- Supports the right side of a food tray on a robot's forearm, and keeps the tray from sliding. Staff lift the tray straight off.
- Datum: centre of the tray's underside; x to the robot's left, y rearward, z up, mm.
- Tray: floor 489 x 298, sides leaning out 30° from upright, underside of the rolled rim at 16.
- Forearm: two 14 mm bosses, tops 5 below the tray, over M4 threads at (−232.8, 118.8) and (−223.2, −2.9).
- Half of tray and payload: 56 N. It may all rest at the front end, which may sag 1 mm.
- Soup, and wiping with kitchen cleaner.
- 60 a year.

Food and cleaner call for stainless 304. The rail is laser-cut from 5 mm sheet, which fills the gap between bosses and tray.

Without its clips it is 49 wide and 280 long. In front it overhangs the last screw by 137 mm. There 56 N at the tip gives 7.7 N m, about 46 MPa beside the screw hole, and a sag of 0.9 mm, as the rail also bends between its two screws. Sheet of 3 mm would sag over 4 mm.

Three clips are folded up at the tray's own 30°: one at each end and one at the side. They leave 2 mm of play fore and aft and 3 mm sideways, so the tray drops in without aiming, and they stop just under the rolled rim.

The tray lies over the screws, so their holes are countersunk. One screw sits near the outer edge, and a round ear of 13 mm radius gives it metal all round.

CAD program (CadQuery, mm):

```python
"""Tray rail right."""

import math
import cadquery as cq

ARM_X, ARM_Y, TOE_IN = 252, 45, 4.5
TRAY = (536, 345)
TRAY_DEPTH = 20
TRAY_RIM = 12
TRAY_FLARE = 30
TRAY_Y = -318
RAIL_T, RAIL_X, RAIL_END, RAIL_EAR = 5, (191, 240), 140, 13
RAIL_CLIP, CLIP_X, TRAY_PLAY = 19, (202, 226), (3, 2)  # TRAY_PLAY: to each side, and fore and aft
RAIL_SCREWS = (-200, -322)  # along the arm


def tan(angle):
    return math.tan(math.radians(angle))


def cos(angle):
    return math.cos(math.radians(angle))


def sin(angle):
    return math.sin(math.radians(angle))


def folded(path, t, inner=None):
    """Section of sheet whose middle follows path, bent at an inner radius of one thickness unless another is given."""
    points = [cq.Vector(*p) for p in path]
    ways = [(b - a).normalized() for a, b in zip(points, points[1:])]
    sides, radii = ([], []), []
    for point, a, b in zip(points, [ways[0], *ways], [*ways, ways[-1]]):
        across = cq.Vector(-a.y - b.y, a.x + b.x) * (t / 2 / (1 + a.dot(b)))
        for side, way in zip(sides, (1, -1)):
            side.append(point + across * way)
            if abs(a.cross(b).z) > 0.01:
                radii.append((side[-1], (inner or t) + (0 if a.cross(b).z * way > 0 else t)))
    outline = sides[1] + sides[0][::-1]
    section = cq.Sketch().polygon([*outline, outline[0]])
    for corner, radius in radii:
        section = section.reset().vertices(cq.NearestToPointSelector(corner.toTuple())).fillet(radius)
    return section.reset()


def arm_place(side):
    return cq.Location((side * ARM_X, ARM_Y, 0), (0, 0, -side * TOE_IN)) * cq.Location((0, -ARM_Y, 0))


def on_arm(side, y, z):
    return cq.Vector(*(arm_place(side) * cq.Location((0, y, z))).toTuple()[0])


TRAY_FLOOR = [size - 2 * TRAY_RIM - 2 * TRAY_DEPTH * tan(TRAY_FLARE) for size in TRAY]


def make_tray_rail_left():
    """Its three clips rise beside the tray's wall"""
    side, end = [size / 2 + play + RAIL_T / 2 * tan((90 - TRAY_FLARE) / 2) for size, play in zip(TRAY_FLOOR, TRAY_PLAY)]
    flare, rise = RAIL_CLIP * sin(TRAY_FLARE), RAIL_CLIP * cos(TRAY_FLARE) - RAIL_T / 2
    screws = [on_arm(1, y, 0) - cq.Vector(0, TRAY_Y, 0) for y in RAIL_SCREWS]
    ear = cq.Workplane("XY").moveTo(screws[0].x, screws[0].y).circle(RAIL_EAR).extrude(-RAIL_T)
    end_clips = (
        cq.Workplane("YZ", origin=(CLIP_X[0], 0, 0))
        .placeSketch(
            folded([(-end - flare, rise), (-end, -RAIL_T / 2), (end, -RAIL_T / 2), (end + flare, rise)], RAIL_T)
        )
        .extrude(CLIP_X[1] - CLIP_X[0])
    )
    side_clip = (
        cq.Workplane("XZ", origin=(0, 60, 0))
        .placeSketch(folded([(RAIL_X[0] + 5, -RAIL_T / 2), (side, -RAIL_T / 2), (side + flare, rise)], RAIL_T))
        .extrude(15, both=True)
    )
    return (
        cq.Workplane("XY")
        .moveTo(sum(RAIL_X) / 2, 0)
        .rect(RAIL_X[1] - RAIL_X[0], 2 * RAIL_END)
        .extrude(-RAIL_T)
        .edges("|Z")
        .fillet(8)
        .union(ear)
        .union(end_clips)
        .union(side_clip)
        .pushPoints(screws)
        .cskHole(2 * 2.25, 2 * 4.5, 90)
    )


piece = make_tray_rail_left()

result = piece.mirror("YZ")
```
